- Sets and holds the chain tension of a wheel motor, and gives its four screws a firm seat.
- Datum: motor axis; x toward the driven wheel, y up, z outward from the motor's face.
- Cheek plate: z 0 to 12, ending at x −50.2. The M6 motor screws pass through it in slots 7 mm wide, which let the motor move 2 mm each way.
- Motor screws: on a 104 mm circle, at 45°.
- Chain: inner side at z 15; it fills y ±29.5 at x 46 and narrows toward the motor.
- An M6 screw pushes on the cheek's end. It runs in two nuts, each 5.2 mm thick: one between this part and the cheek takes the push, and one on the outside locks it. On one side of the vehicle a sensor stands in its way up to y 5.
- Chain pull: 880 N at peak.
- Indoors, with chain oil. 400 a year.

Screw heads on 7 mm slots would bear on two narrow edges. A 3 mm plate with round 6.6 mm holes lies over the slots and moves with the motor. It ends at z 15, where the chain begins, so a 60 mm wide mouth, open toward the wheel, lets the chain through with 0.5 mm to spare at its widest point.

At the far end the plate is bent down into a lug beyond the cheek. The gap of 8.8 mm shrinks to 6.8 mm at the slack end of the adjustment, and still holds the 5.2 mm nut. The jack screw's hole is at y 16, so its head passes over the sensor.

The pull acts 10.5 mm from the middle of the plate: 880 × 10.5 = 9,240 N mm. If only half of the 92 mm width works, that is 9,240 / 69 = 134 MPa, which suits S355. The outline is laser-cut, the lug is bent, and the round holes are drilled afterwards, so the bend can't shift them. Zinc plating follows.

The model, in build123d:

```python
"""Tension plate. Covers the cheek's slots under the motor's screws; a jack screw in its lug bears on the cheek's end and takes the chain's pull."""

import math
from build123d import *

def sin(degrees):
    return math.sin(math.radians(degrees))


def cos(degrees):
    return math.cos(math.radians(degrees))


def circle_of(diameter, count=4, start=45):
    return [(diameter / 2 * cos(start + 360 * k / count), diameter / 2 * sin(start + 360 * k / count)) for k in range(count)]


CLEAR = {3: 3.4, 4: 4.5, 5: 5.5, 6: 6.6, 8: 9, 10: 11}
CHEEK_T = 12
MOTOR_PCD = 104
TENSIONER_W, TENSIONER_T, TENSIONER_WAY, TENSIONER_LUG = 92, 3, 60, (-59, -8)
JACK_Y = 16
JACK_Z = 3
CUT = Mode.SUBTRACT


def level(z):
    return Plane.XY.offset(z)


def outline(plane, corners):
    """A sketch through corners (u, v), or (u, v, radius) where rounded."""
    with BuildSketch(plane) as sketch:
        Polygon(*[corner[:2] for corner in corners], align=None)
        for u, v, *radius in corners:
            if any(radius):
                fillet(sketch.vertices().sort_by_distance((u, v, 0))[0], radius[0])
    return sketch.sketch


def folded(path, thick, radius):
    """The section of a sheet that lies on the left of path, bent to an inside radius."""
    ways = [(Vector(b) - Vector(a)).normalized() for a, b in zip(path, path[1:])]
    near, far = [], []
    for point, before, after in zip(path, ways[:1] + ways, ways + ways[-1:]):
        turn, mean = before.cross(after).Z, (before + after) / (1 + before.dot(after))
        near.append((*point, 0 if abs(turn) < 1e-9 else radius + thick * (turn > 0)))
        far.append((point[0] - thick * mean.Y, point[1] + thick * mean.X, 0 if abs(turn) < 1e-9 else radius + thick * (turn < 0)))
    return near + far[::-1]


def prism(plane, corners, depth, mode=Mode.ADD):
    extrude(outline(plane, corners), depth, dir=plane.z_dir, mode=mode)


def holes(plane, diameter, points=((0, 0),), depth=None):
    with Locations(plane), Locations(*points):
        Hole(diameter / 2, depth)


def slots(plane, length, width, points, depth, mode=CUT, turn=0):
    with BuildSketch(plane) as sketch, Locations(*points):
        SlotOverall(length, width, rotation=turn)
    extrude(sketch.sketch, depth, dir=plane.z_dir, mode=mode)


(lug, low), half = TENSIONER_LUG, TENSIONER_W / 2
with BuildPart() as plate:
    prism(Plane.XZ.offset(-half), folded([(lug, low), (lug, CHEEK_T), (half, CHEEK_T)], TENSIONER_T, TENSIONER_T), TENSIONER_W)
    slots(level(CHEEK_T), TENSIONER_WAY + TENSIONER_W, TENSIONER_WAY, [(half, 0)], TENSIONER_T)
    holes(Plane.XY, CLEAR[6], circle_of(MOTOR_PCD))
    holes(Plane.YZ, CLEAR[6], [(JACK_Y, JACK_Z)])

result = plate.part
```
